Background: a belt grinder of about 300 kg stands on two steel skids, so that a forklift can carry it. This part joins the skids to the box above them.
- Skids: 60 wide, 600 long, tops level, centre lines 1,140 apart.
- Box above: a flat underside of 1,300 × 560, 150 above the skids, centred on them. It is welded on.
- The part may not stick out from under that box, where people put their feet.
- Load: the whole grinder, spread along the length, with the belt's vibration.
- Dust and swept-up water reach it, and it will be painted.
- 160 a year, with no press tools.

This is a short bridge: 2,940 N spread over a span of 1,140 gives a bending moment of 420 N m. A flat plate would need to be thick, but a shallow box turned upside down has two long walls on edge. At 3 mm thick and 150 high they have 22,500 mm³ together, so the stress is about 19 MPa.

So it is one sheet of 3 mm S235, laser-cut flat and folded down on all four sides to 1,230 × 520 × 150. The flat face takes the box above, and the long walls stand across the skids and are welded there. The sides lie 20 and the ends 35 inside the box above, which leaves room for the weld and for feet.

Each wall stops 6 short of the outer corner, so that neighbouring walls don't meet while they are folded. Mild steel welds and paints without trouble.

CAD program (build123d, mm):

```python
"""Grinder footing, drawn upside down: the flat face that takes the box above lies on z = 0, and the walls rise from it to the skids."""

from functools import cache
from build123d import *

LOWER_BOX = (1230, 520, 150)
BOX_SHEET = 3


def outline(points, plane=Plane.XY, radii=0):
    """A polygon, with one corner radius or one for each corner."""
    radii = list(radii) if isinstance(radii, (list, tuple)) else [radii] * len(points)
    with BuildSketch() as sketch:
        Polygon(*points, align=None)
        for point, radius in zip(points, radii):
            if radius:
                fillet(sketch.vertices().sort_by_distance((*point, 0))[0], radius)
    face = sketch.face()
    return plane * (face if face.normal_at().Z > 0 else -face)


def folded(points, thickness, plane=Plane.XY, radii=None):
    """The section of a bent sheet whose right-hand face runs through the points; inside radii of one thickness, unless given."""
    points = [Vector(p) for p in points]
    ways = [(b - a).normalized() for a, b in zip(points, points[1:])]
    lefts = [Vector(-w.Y, w.X) for w in ways]
    mitres = [lefts[0], *((a + b) / (1 + a.dot(b)) for a, b in zip(lefts, lefts[1:])), lefts[-1]]
    inner = [p + m * thickness for p, m in zip(points, mitres)]
    to_left = [a.cross(b).Z > 0 for a, b in zip(ways, ways[1:])]
    radii = radii or [thickness] * len(to_left)
    right_radii, left_radii = ([r + thickness * (turn == side) for r, turn in zip(radii, to_left)] for side in (True, False))
    return outline([(p.X, p.Y) for p in points + inner[::-1]], plane, [0, *right_radii, 0, 0, *left_radii[::-1], 0])


def pan(length, width, depth, thickness):
    """A sheet on z = 0 with its four edges folded up."""
    for span, run, plane in ((length, width, Plane.XZ), (width, length, Plane.YZ)):
        extrude(folded([(-span / 2, depth), (-span / 2, 0), (span / 2, 0), (span / 2, depth)], thickness, plane), run / 2 - 2 * thickness, both=True)


def sheet_pan(size, thickness):
    with BuildPart() as part:
        pan(*size, thickness)
    return part.part


@cache
def make_grinder_footing():
    return sheet_pan(LOWER_BOX, BOX_SHEET)


result = make_grinder_footing()
```
